This pinion takes a toy's drive from a fast 1.5 mm steel shaft, knurled at its end, to the next wheel outside the case wall. It turns at 7,100 rpm and carries about 1 mN m when the motor stalls.

Distances out from the toy's centre plane: the case wall ends at 10.6. The acetal wheel that it drives lies from 11.15 to 12.55, with 36 teeth of module 0.4, 20°, shift −0.35, at 8.8 mm centres; the reduction is 4.5 to 1. A second gear, 14.9 mm across, starts at 13.2, and its axis is only 9.0 mm from this shaft. Nothing else limits you up to 15.

The shaft's end can reach 13.0. The pinion is pushed on by hand press and must end up at the same depth each time. 200,000 a year.

Thirty-six teeth over 4.5 makes eight, with a +0.35 shift against undercut and to suit the wheel. Around the bore that leaves only 0.5 mm of plastic under the tooth roots, and the 1.45 bore is stretched by 3% on the shaft. PA6 stands that stretch, and it pairs well with an acetal wheel. It is injection moulded.

The teeth are 1.7 mm wide, from 11.0 to 12.7, and cover the wheel with 0.15 to spare on each side. They have to stop before 13.2: at 4.1 mm across they would hit the second gear further out.

The grip needs more length than that, so a plain cap, 2.4 across, continues to 13.7 and passes that gear by 0.3 mm. The bore is blind, 2.0 deep, and its floor stops the shaft. The cap's end takes the push of the press and the gate mark, and touches nothing.

The part in CadQuery (millimetres):

```python
"""Side pinion. The shaft stops on the floor of its bore. The cap takes the press and the gate, and touches nothing.

Z = 0 is the teeth's inner face, 11.0 out from the toy's centre plane, and Z points outward.
"""

from math import acos, cos, pi, radians, sin, tan
import cadquery as cq

RIB_DRAFT = 0.6
PIN_PRESS = 1.45
MODULE, PRESSURE, BACKLASH, SHIFT = 0.4, 20.0, 0.08, 0.35
PINION_TEETH = 8
PINION_FACE = 1.7
PINION_GRIP = 2.0
PINION_CAP_D = 2.4
PINION_L = 2.7


def slope(angle):
    return tan(radians(angle))


def turned(points):
    """A solid turned about Z from (radius, z) points."""
    return cq.Workplane("XZ").polyline(points).close().revolve(360, (0, 0), (0, 1))


def boss(d, tip, root, draft=RIB_DRAFT):
    """A round boss or core pin, d across at its tip and drafted toward its root."""
    return turned([(0, tip), (d / 2, tip), (d / 2 + abs(root - tip) * slope(draft), root), (0, root)])


def bore(d, mouth, end, lead_in):
    """A straight hole along Z with a lead-in at its mouth."""
    way = 1 if end > mouth else -1
    return turned([(0, mouth), (d / 2 + lead_in * 0.6, mouth), (d / 2, mouth + way * lead_in), (d / 2, end), (0, end)])


def involute(angle):
    return tan(angle) - angle


def half_tooth(teeth, shift, r, module=MODULE):
    """Half the angle that a tooth spans at radius r."""
    pitch_r, pressure = module * teeth / 2, radians(PRESSURE)
    thickness = module * (pi / 2 + 2 * shift * tan(pressure)) - BACKLASH / 2
    return thickness / (2 * pitch_r) + involute(pressure) - involute(acos(min(pitch_r * cos(pressure) / r, 1)))


def spur(teeth, shift, module=MODULE):
    """The outline of a spur gear with one tooth along X and round roots. Tips of small pinions are cut back to leave a land."""
    pitch_r, addendum = module * teeth / 2, 0.8 if teeth <= 10 else 0.95 if teeth <= 12 else 1
    root, tip = pitch_r + module * (shift - 1.25), pitch_r + module * (shift + addendum)
    toe = root + 0.25 * module
    foot = max(pitch_r * cos(radians(PRESSURE)), toe)
    middle = (foot + tip) / 2

    def flank(r, hand, tooth):
        angle = 2 * pi * tooth / teeth + hand * half_tooth(teeth, shift, r, module)
        return r * cos(angle), r * sin(angle)

    outline = cq.Workplane("XY").moveTo(*flank(toe, -1, 0))
    for k in range(teeth):
        if foot > toe:
            outline = outline.lineTo(*flank(foot, -1, k))
        outline = (
            outline.threePointArc(flank(middle, -1, k), flank(tip, -1, k))
            .lineTo(*flank(tip, 1, k))
            .threePointArc(flank(middle, 1, k), flank(foot, 1, k))
        )
        if foot > toe:
            outline = outline.lineTo(*flank(toe, 1, k))
        outline = outline.threePointArc(flank(root, 0, k + 0.5), flank(toe, -1, k + 1))
    return outline.close()


result = (
    spur(PINION_TEETH, SHIFT)
    .extrude(PINION_FACE)
    .union(boss(PINION_CAP_D, PINION_L, PINION_FACE))
    .cut(bore(PIN_PRESS, 0, PINION_GRIP, 0.2))
)
```
